Four of these carry a tracked carrier's hull on its two track beams. Heights are from the ground, widths from the centre plane.

- The beams' inner faces are at 174 mm either side, from height 68 to 168.
- The hull's thin side sheets have their outer faces at 113 and may be cut.
- Between hull and beam, each tie passes midway between two road wheels, 136 mm in diameter and 190 apart, so 54 mm is free.
- The hull's floor has its top at 63. Upright 2 mm webs, welded to the foremost and rearmost ties, take a turn's side force down to it. A battery tray rests on two of the four at height 140.
- Each track's load acts at 194 from the centre: 1.5 kN upward at each end in normal running, 3.0 kN on a crest.
- In a turn on the spot, 1.8 kN also acts sideways at ground level at each end.
- The idlers sit on the beams and the sprockets on the hull. At the motors' peak, a track's pull pushes its beam along the carrier with 9.5 kN, which is 2.4 kN at each tie's end.
- Wet and muddy; the joints are permanent.
- 240 a year.

The load acts 81 mm outside the hull's side, so on a crest the part bends with 3.0 kN x 81 mm = 243 N m. In a turn, 1.8 kN at 120 mm below its axis adds 216 N m to the normal 122, about 340 in all. Thin side sheets can't take that, so the tie runs through the hull in one piece and carries the bending itself.

I use S235 square tube, 40 x 40 x 3 mm, with its axis at height 120 so that its top is the tray's seat. It clears the road wheels by 7 mm on either side. With its rounded corners it has a section modulus of about 4,800 mm³, which gives some 70 MPa in the turn and 50 on the crest. The track's pull bends it fore and aft with at most 2.4 kN x 81 mm = 194 N m, another 40 MPa, so in a hard turn a corner sees up to 110 MPa of the steel's 235.

It is sawn square to 348 mm, to butt on both beams. Welding closes both ends, so a 4 mm hole in the underside lets the hot air out.

The model, in CadQuery:

```python
"""Cross tie. The origin is in the tube's middle, on the centre plane and 120 above the ground; x runs across the carrier, z up."""

import cadquery as cq

VENT = 4  # lets the hot air out, as welding closes both ends
TIE = 40
TIE_WALL = 3
TIE_R = 4.5
GAUGE = 388
BEAM_W = 40


def box_tube(length, w, h, wall, r):
    """A sawn length of hollow section along x."""
    bore = (
        cq.Workplane("XY")
        .box(length, w - 2 * wall, h - 2 * wall)
        .edges("|X")
        .fillet(r - wall)
    )
    return cq.Workplane("XY").box(length, w, h).edges("|X").fillet(r).cut(bore)


length = GAUGE - BEAM_W
size = TIE
wall = TIE_WALL
r = TIE_R

vent = cq.Workplane("XY").circle(VENT / 2).extrude(-size)
tube = box_tube(length, size, size, wall, r).cut(vent)

result = tube
```
